Front cover of a driverless truck's nose, 300 a year. Heights are from the floor, the rest from the centre line and the nose plane.
- It must draw off forward, with roof cover, post and tiller in place.
- Roof cover: underside at 710; its flanks slope down at 45° to 677 high, 260 out; it ends 435 behind the nose.
- Side covers begin 65 behind the nose and are 607 high; the edge between their front and top is rounded, radius 22.
- Below 175 a scanner needs free view.
- M5 fixings: ±160, 200 high, just behind the front; and 315 behind the nose, 655 high, on stays ending 258 out.
- The front carries a 354 × 263 panel centred at 480, by M4 screws at ±159, ±111 from its centre. It has two arched lamps at ±105, 522 high: outer radius 50, band 17, legs 31 down. Behind each, a circuit board hangs on three M3 standoffs at (±48, 49) and (0, −40).
- An 18 square peephole, 206 high.

To come off forward, the cover may close neither top nor bottom. So it is a wrap: a front, two 45° facets and two sides, folded from one blank of 2 mm DC01. Four bends a piece suit 300 a year; a moulding tool would not.

The front runs from 175 to 710 mm, up to the roof's underside. The 35 mm facets match the roof's flanks in width. Each side is full height only up to 64 mm behind the nose; above the side covers it goes on as a band, 67 mm high, to the roof's rear end. That band reaches the upper fixings.

The screw holes are 6.5 mm for M5, to take up the scatter of bending and of the welded frame. The panel's four holes are 5.4 mm, for clinch nuts, and six of 4.2 mm take the boards' standoffs. The lamp openings are 1.5 mm smaller all round than the arches, so a rim of steel backs each lens. Cut edges that a hand meets are broken by 0.3 mm.

CAD program (CadQuery, mm):

```python
"""Hood. The front, facets and sides, which draw off forward from under the lid; lies on its front face, z into the truck."""

import math
import cadquery as cq

SIDES = (-1, 1)  # left, right
EDGE_BREAK, SHORT_EDGE, SMALL_HOLE = 0.3, 10, 60  # brushed onto the blanks that a hand meets and the tumbler can't take; it isn't drawn on short edges and small holes
WIDE = {5: 6.5, 6: 7.5}  # cover holes, which take up the scatter of bending and welding
CLINCH = {4: (5.4, 7.9), 5: (6.4, 8.7)}  # self-clinching nuts: hole, body
SKIN, SKIN_R = 2, 4
NOSE, HOOD_X, HOOD_REAR, HOOD_LOW, HOOD_TOP, FACET = -465, 260, -30, 175, 712, 35
POD_FRONT = -400
POD_TOP = 607
POD_R = 22
PANEL_Z = 480
PANEL_SCREWS = [(s * 159, PANEL_Z + k * 111) for s in SIDES for k in SIDES]
EYE_X, EYE_Z, EYE_R, EYE_W, EYE_LEG = 105, 522, 50, 17, 31
EYE_BOARD_HOLES = [(-48, 49), (48, 49), (0, -40)]
HOOD_SCREWS, PEEP_Z, PEEP = [(s * 160, 200) for s in SIDES], 206, 18
STAY_AT = (-150, 655)
CHEEK_TOP = 695
TOP_T = 15
DECK = CHEEK_TOP + TOP_T


def bend(plane, a, b, angle, t, r):
    """Bends the sheet that lies on plane along its edge a to b, toward the left of that edge and up. Gives the bend and the flange's plane: x along the edge, y outward."""
    a, b, up = plane.toWorldCoords(a), plane.toWorldCoords(b), plane.zDir
    along = (b - a).normalized()
    out = up.cross(along)
    piece = (
        cq.Workplane(cq.Plane(a, along, along.cross(up)))
        .rect((b - a).Length, t, centered=False)
        .revolve(angle, (0, t + r), (1, t + r))
    )
    sin, cos = math.sin(math.radians(angle)), math.cos(math.radians(angle))
    origin = a + out * ((t + r) * sin) + up * ((t + r) * (1 - cos))
    return piece, cq.Plane(origin, along, up * cos - out * sin)


def break_edges(sheet, t=SKIN):
    """Breaks the cut edges of the sheet piece on both faces: the straight ones with the curves that run on from them, and round openings."""
    rims = sheet.faces().filter(lambda face: 2 * face.Area() < t * sum(edge.Length() for edge in face.Edges()))
    return (
        rims.edges()
        .filter(lambda edge: edge.Length() > (t + SHORT_EDGE if edge.geomType() == "LINE" else math.pi * SMALL_HOLE))
        .chamfer(EDGE_BREAK)
    )


def setback(angle, t, r):
    return (t + r) * math.tan(math.radians(angle / 2))


def arch(inset):
    """The outline of an eye, inset from its full width."""
    out, inner, low = EYE_R - inset, EYE_R - EYE_W + inset, -EYE_LEG + inset
    return (
        cq.Workplane("XY")
        .moveTo(out, 0)
        .threePointArc((0, out), (-out, 0))
        .lineTo(-out, low)
        .lineTo(-inner, low)
        .lineTo(-inner, 0)
        .threePointArc((0, inner), (inner, 0))
        .lineTo(inner, low)
        .lineTo(out, low)
        .close()
    )


FACET_BACK = setback(45, SKIN, SKIN_R)
FACET_L, FLAT_X = FACET * math.sqrt(2) - 2 * FACET_BACK, HOOD_X - FACET - FACET_BACK
brushed = True

top, eave = DECK - HOOD_LOW, HOOD_TOP - FACET - 1.5 - HOOD_LOW
start = FACET + FACET_BACK

front = (
    cq.Workplane("XY")
    .polyline([(-FLAT_X, HOOD_LOW), (0, HOOD_LOW), (0, DECK), (-FLAT_X, DECK)])
    .close()
    .extrude(SKIN)
)

front_bend, facet_plane = bend(cq.Plane.XY(), (-FLAT_X, HOOD_LOW), (-FLAT_X, DECK - 1.6), 45, SKIN, SKIN_R)
facet = (
    cq.Workplane(facet_plane)
    .polyline([(0, 0), (top - 1.6, 0), (eave + 1.2, FACET_L), (0, FACET_L)])
    .close()
    .extrude(SKIN)
)

side_bend, side_plane = bend(facet_plane, (0, FACET_L), (eave, FACET_L), 45, SKIN, SKIN_R)
pod, rear, step = POD_FRONT - 0.5 - NOSE - start, HOOD_REAR - NOSE - start, POD_TOP + 1 - HOOD_LOW
side = (
    cq.Workplane(side_plane)
    .moveTo(0, 0)
    .lineTo(eave, 0)
    .lineTo(eave, rear)
    .lineTo(step, rear)
    .lineTo(step, pod + POD_R)
    .tangentArcPoint((step - POD_R, pod), relative=False)
    .lineTo(0, pod)
    .close()
    .moveTo(STAY_AT[1] - HOOD_LOW, STAY_AT[0] - NOSE - start)
    .circle(WIDE[5] / 2)
    .extrude(SKIN)
)

hood = front.union(front_bend).union(facet).union(side_bend).union(side)
hood = hood.union(hood.mirror("YZ"))
if brushed:
    hood = break_edges(hood)

eye = arch(1.5).extrude(SKIN)
board_holes = cq.Workplane("XY").pushPoints(EYE_BOARD_HOLES).circle(2.1).extrude(SKIN)
for s in SIDES:
    hood = hood.cut(eye.translate((s * EYE_X, EYE_Z, 0)))
    hood = hood.cut(board_holes.translate((s * EYE_X, EYE_Z, 0)))

panel_holes = cq.Workplane("XY").pushPoints(PANEL_SCREWS).circle(CLINCH[4][0] / 2).extrude(SKIN)
hood_holes = cq.Workplane("XY").pushPoints(HOOD_SCREWS).circle(WIDE[5] / 2).extrude(SKIN)
peep = cq.Workplane("XY").center(0, PEEP_Z).rect(PEEP, PEEP).extrude(SKIN).edges("|Z").fillet(2)
hood = hood.cut(panel_holes).cut(hood_holes).cut(peep)

result = hood
```
